A 4 kg lidar hangs under a drone from two hangers, one at each flank. This piece sits on the lidar's flank and locates it in the hanger; a bought rotary latch then draws the two together with up to 600 N.

Seen from the side, x = 0 is the hanger's middle and z = 0 the underside of its cross bar.

- Lidar: M3 threads at x = -30, -11 and 11, all at z = -26, in a flat rail. The latch shares the last two.
- Hanger, 2.5 mm thick, in the same plane as this piece: prongs hang down to z = -13, their inner edges at x = ±14.2. One of the hangers has a further prong, x = 20.5 to 26, down to z = -22. It must pass when the lidar is the right way round and block it when reversed.
- The lidar's cover begins at x = 22, its lid at z = -45.

Landings reach 3 g. 200 a year.

All the contacts lie in one plane, so a flat plate, laser-cut from 2.5 mm 6061, does the job. It has the hanger's thickness, which lets the latch lie flat over both.

A tongue 28 mm wide stands between the prongs with 0.2 mm a side and fixes the lidar fore and aft. Its top meets the cross bar at z = 0, and the latch pulls against that face. The shoulders stop 0.3 mm short of the prongs, so that only the tongue sets the height.

The plate is lopsided on purpose. Toward +x it ends at 20, and the long prong passes with 0.5 mm to spare. Toward -x it runs on to -38. If the lidar is turned round, this end lies under the long prong and keeps the tongue from seating.

Three 3.4 mm holes match the rail; the first screw holds the plate alone, the other two hold the latch as well.

The part in OpenSCAD (millimetres):

```openscad
/*
Latch plate. Screwed to the lidar's rail; its tongue stands between the hanger's prongs.

Drawn flat: x counts from the hanger's middle, y upward from the lidar's lowest point, so the cross bar's underside (the brief's z = 0) is at y = 153.
*/

$fn = 96;

CLEAR = 3.4;  // clearance holes, M3
BELLY_Z = 616.5;
POST_H = 18;
RACK_T = 3;
FRAME_T = 2.5;
RACK_Z = BELLY_Z - POST_H - RACK_T;
MOUNT_X = 8;
DAMPER_H = 18;
HANGER_Z = RACK_Z - 2 * FRAME_T - DAMPER_H;  // heights on a hanger count from here
HANGER_BAR_Z = [-67.5, -59.5];
PRONG_L = 13;
TONGUE = 14;
LIDAR_AT = [-140, 0, 352];
HOUSING_H = 105;
LID_T = 3;
SEAM_Z = HOUSING_H + LID_T;
RAIL_HOLES = [118, 137, 159];
RAIL_HOLE_Z = 127;
RECESS = [[47, SEAM_Z], [60, 132], [170, 132], [170, SEAM_Z]];
eps = 0.01;

MOUNT_U = MOUNT_X - LIDAR_AT[0];  // the mount's middle, from the lidar's nose
BAR_Z = [for (z = HANGER_BAR_Z) HANGER_Z + z - LIDAR_AT[2]];  // the hanger's cross bar, in the lidar's heights

low = SEAM_Z + 5;
shoulder = BAR_Z[0] - PRONG_L - 0.3;
x0 = RAIL_HOLES[0] - MOUNT_U - 8;
x1 = RECESS[2][0] - MOUNT_U - 2;

// A circle of radius r at a point.
module disc(x, y, r) {
    translate([x, y]) circle(r);
}

// Round holes through the plate.
module holes(spots, d) {
    for (p = spots)
        translate([p[0], p[1], -eps]) cylinder(d = d, h = FRAME_T + 2 * eps);
}

// The plate below the shoulder, with one corner cut at 45 degrees.
module body() {
    bend = 3 * tan(22.5);  // from a corner of the cut to where its rounding starts
    hull() {
        disc(x0 + 2, low + 2, 2);
        disc(x1 - 2, low + 2, 2);
        disc(x1 - 1, shoulder - 1, 1);
        disc(x0 + 8 + bend, shoulder - 3, 3);
        disc(x0 + 3, shoulder - 8 - bend, 3);
    }
}

module tongue() {
    hull() {
        for (side = [-1, 1])
            disc(side * (TONGUE - 1), BAR_Z[0] - 1, 1);
        translate([-TONGUE, shoulder - 1]) square([2 * TONGUE, 2]);
    }
}

difference() {
    linear_extrude(FRAME_T) {
        body();
        tongue();
    }
    holes([for (x = RAIL_HOLES) [x - MOUNT_U, RAIL_HOLE_Z]], CLEAR);
}
```
